- The central piece of a turning cage. It carries a flask rack on each face and sets two arms in line.
- Datum: the cage's centre; x along the arms, y along the turning axis.
- The arms' inner faces lie at y = ±71. M4 screws come through them at x = ±97. Their hubs must line up within 0.05 mm.
- Other bars begin at x = ±107.
- Cross bars, 18 wide, butt against the ends at x = ±75, each with two M3 screws at y = ±4.5.
- Each rack stands off 4 mm and has four M3 screws that reach 7 mm in: at (±60, 40) and (±50, -40) on one face, and at (±60, -40) and (±50, 40) on the other.
- A sensor case, 62 x 39, crosses the x-y plane at the centre, and its cable needs room.
- Payload 1 kg; 4.8 N m peak about y.
- Humid air, 37 °C. 20 a year.

Both racks, both arms and both cross bars meet here, so one flat plate can place them all. I use 8 mm aluminium 6061. The racks' screws reach 7 mm in from either face, and their two patterns don't coincide, so each has its own threads.

The outline is laser-cut: a body of 150 x 96 mm with four ears that reach out to the arms. The ears end at x = ±106, 1 mm short of the next bars. A 120 x 66 mm window clears the sensor case and its cable and saves weight.

The ears' ends are milled to y = ±71. Each has an M4 thread and, 6 mm further in, a 2.98 mm reamed hole for a pressed 3 mm dowel. The dowels on each side are 182 mm apart. One fits a round hole in the arm with 0.02 mm of play, the other a slot that takes up any error in that distance, so they place the arms far better than screws would with their 0.5 mm. The play can put the two hubs 0.02 mm out of line, which leaves 0.03 mm for the places of the holes, so all four in this plate are reamed in one clamping. In an 8 mm edge, M4 still leaves 2 mm of metal on either side.

The part in CadQuery (millimetres):

```python
"""Stage, the cage's central plate. The origin is the cage's centre: x along the arms, y along the turning axis."""

import cadquery as cq

PITCH = {2: 0.4, 2.5: 0.45, 3: 0.5, 4: 0.7, 5: 0.8}  # ISO 261 coarse
PRESS = 0.02
COLUMN_T = 25
SEAT_Z = COLUMN_T
HUB_Z = -7
FRAME_Z = 111
SEAT_T = 6
STACK_2 = FRAME_Z + SEAT_T - SEAT_Z  # from the cage's centre, along y, to where an arm's bearing unit starts
CAGE_Z = STACK_2 + HUB_Z
ARM_T = 14
STAGE_SCREW_Y = 97
INNER_Z = CAGE_Z - ARM_T
CAGE_DOWEL_Y, CAGE_DOWEL_D, CAGE_DOWEL_L, CAGE_DOWEL_PROUD, DOWEL_ROOM = 91, 3, 12, 5.5, 1.2
SIDE_FRAME = 170
CROSS_BAR_T = 10
CROSS_SCREW_PITCH = 9
STAGE_Y, STAGE_Z, STAGE_T, STAGE_EAR = SIDE_FRAME / 2 - CROSS_BAR_T, 48, 8, 106
RACK_SCREWS = [(60, 40), (-60, 40), (50, -40), (-50, -40)]


def holes(body, plane, points, d, depth, lead=0.0):
    """Plain holes down from a plane. A reamed or bored one has a lead-in."""
    places = body.copyWorkplane(cq.Workplane(plane)).pushPoints(points)
    if lead:
        return places.cskHole(d, d + 2 * lead, 90, depth)
    return places.hole(d, depth)


def tapped(body, plane, points, m, depth):
    """Blind threads, drilled three pitches deeper."""
    body = holes(body, plane, points, m, depth)
    return holes(body, plane, points, m - PITCH[m], depth + 3 * PITCH[m])


def jack_posts(distance):
    return [(distance / 2, 0), (-distance / 2, 0)]


def both_ends(y):
    return [(0, y), (0, -y)]


CROSS_SCREWS = both_ends(CROSS_SCREW_PITCH / 2)

quarter = [(STAGE_Y, STAGE_Z - 8), (STAGE_EAR, INNER_Z - 15), (STAGE_EAR, INNER_Z), (STAGE_SCREW_Y - 10, INNER_Z), (STAGE_Y - 12, STAGE_Z)]
half = quarter + [(-x, y) for x, y in reversed(quarter)]
window = cq.Workplane("XY").box(2 * STAGE_Y - 30, 2 * STAGE_Z - 30, STAGE_T).edges("|Z").fillet(8)
stage = (
    cq.Workplane("XY")
    .polyline(half + [(-x, -y) for x, y in half])
    .close()
    .extrude(STAGE_T / 2, both=True)
    .cut(window)
)
top = cq.Plane(origin=(0, 0, STAGE_T / 2), xDir=(1, 0, 0), normal=(0, 0, 1))
stage = holes(stage, top, [(x, s * y) for x, y in RACK_SCREWS for s in (1, -1)], 3, STAGE_T)
for s in (1, -1):
    ears = cq.Plane(origin=(0, s * INNER_Z, 0), xDir=(1, 0, 0), normal=(0, s, 0))
    stage = tapped(stage, ears, jack_posts(2 * STAGE_SCREW_Y), 4, 11.5)
    stage = holes(stage, ears, jack_posts(2 * CAGE_DOWEL_Y), CAGE_DOWEL_D - PRESS, CAGE_DOWEL_L - CAGE_DOWEL_PROUD + DOWEL_ROOM, 0.3)
    end = cq.Plane(origin=(s * STAGE_Y, 0, 0), xDir=(0, 0, 1), normal=(s, 0, 0))
    stage = tapped(stage, end, CROSS_SCREWS, 3, 8)

result = stage
```
